A leg brace has a thin, stiff wing that lies along the inner side of the lower leg, above the ankle. This part keeps the wing from chafing.

- The wing's inside curves round the leg at about 70 mm radius and is nearly straight from top to bottom.
- The wing's outline, as x behind the leg's axis and height above the floor: tip at 273 mm; rear edge at x = 42 at 188 mm and x = 31 at 243 mm; front edge at x = -34 at 234 mm and x = -21 at 185 mm. Below that it runs on toward the heel.
- The part stays inside that outline and leaves a narrow rim of wing bare.
- The wing is carbon plies with a printed lining, 0.8 mm thick, on the leg's side. The lining has a window cut to the part's own outline; the part lies in it, glued to the plies.
- It takes only steadying pressure from the side. The main walking loads pass elsewhere.
- Worn daily over a knitted sleeve, with sweat.
- 300 a year.

The pad has to be soft, light and closed to sweat, so I use 3 mm closed-cell foam sheet. It is cut flat to its outline and then heat-formed. That needs no mould of its own, and the outline can change with each leg.

The wing curves in one direction only, so the pad is a plain bent sheet: two arcs of 68 mm radius at mid-thickness, joined by a 3 mm flat. Its outer face then follows the wing at about 70 mm.

The outline is a smooth closed curve about 64 mm long and 90 mm tall. It follows the wing's leaning shape, broader and further back at the bottom, and stays a few millimetres inside the edge. It has no corners, where a pad would start to peel.

The model, in CadQuery:

```python
"""Inner wing pad.

Drawn off the leg: the bent sheet runs rearward from the origin, y points up the wing and the hollow side faces the leg.
The outline's zero is the middle of the sheet's path. On the wing it sits at x = 0, 225 mm above the floor;
the pad leans with the wing, and its top is turned 3 degrees to the rear.
"""

import math
import cadquery as cq

PAD_T = 3
WING_PAD = [(68, 40), 3, (68, 40)]
INNER_WING_PAD = [(-2, -47), (-15, -37), (-23, -20), (-27, -2), (-27, 16), (-21, 32), (-7, 41), (10, 38), (21, 24), (27, 8), (33, -9), (37, -28), (31, -43), (16, -49)]


def ring(points):
    return cq.Edge.makeSpline([cq.Vector(*p) for p in points], periodic=True, parameters=list(range(len(points) + 1)))


def length(path):
    return sum(part[0] * math.radians(abs(part[1])) if isinstance(part, tuple) else part for part in path)


def along(path, run):
    """Where a strip is after `run` of its length: x along it, y across it, z toward its upper face."""
    at = cq.Location()
    for part in path:
        size = min(length([part]), max(run, 0))
        if isinstance(part, tuple):
            radius = math.copysign(*part)
            bend = cq.Location((0, 0, 0), (0, 1, 0), -math.degrees(size / radius))
            at = at * cq.Location((0, 0, radius)) * bend * cq.Location((0, 0, -radius))
        else:
            at = at * cq.Location((size, 0, 0))
        run -= size
    return at


def spot(path, run, across, lift):
    """The point `across` and `lift` off the path after `run` of its length."""
    return (along(path, run) * cq.Location((0, across, lift))).toTuple()[0]


def blank_line(outline):
    """Close points on a lining's outline, in the flat."""
    curve = cq.Edge.makeSpline([cq.Vector(*p) for p in outline], periodic=True)
    return [curve.positionAt(k / 150) for k in range(150)]


def from_middle(path, outline):
    return [(length(path) / 2 + s, w) for s, w in outline]


path = WING_PAD
thickness = PAD_T
outline = from_middle(WING_PAD, INNER_WING_PAD)
width = 2 * max(abs(w) for _, w in outline) + 20

# The strip's section: start, middle and end of each bend, under and over the path
first, second, end = (length(path[:k]) for k in (1, 2, 3))
runs = (0, first / 2, first, second, (second + end) / 2, end)
under, over = (
    [(x, z) for x, _, z in (spot(path, run, 0, lift) for run in runs)]
    for lift in (-thickness / 2, thickness / 2)
)
strip = (
    cq.Workplane("XZ")
    .moveTo(*under[0])
    .threePointArc(under[1], under[2])
    .lineTo(*under[3])
    .threePointArc(under[4], under[5])
    .lineTo(*over[5])
    .threePointArc(over[4], over[3])
    .lineTo(*over[2])
    .threePointArc(over[1], over[0])
    .close()
    .extrude(width / 2, both=True)
)

# The outline, bent with the strip, cuts the pad out of it
blank = blank_line(outline)
knife = cq.Face.makeRuledSurface(*(ring([spot(path, p.x, p.y, lift) for p in blank]) for lift in (-thickness, thickness)))
pieces = strip.val().split(knife).Solids()

result = cq.Workplane(obj=min(pieces, key=lambda piece: piece.BoundingBox().ylen))
```
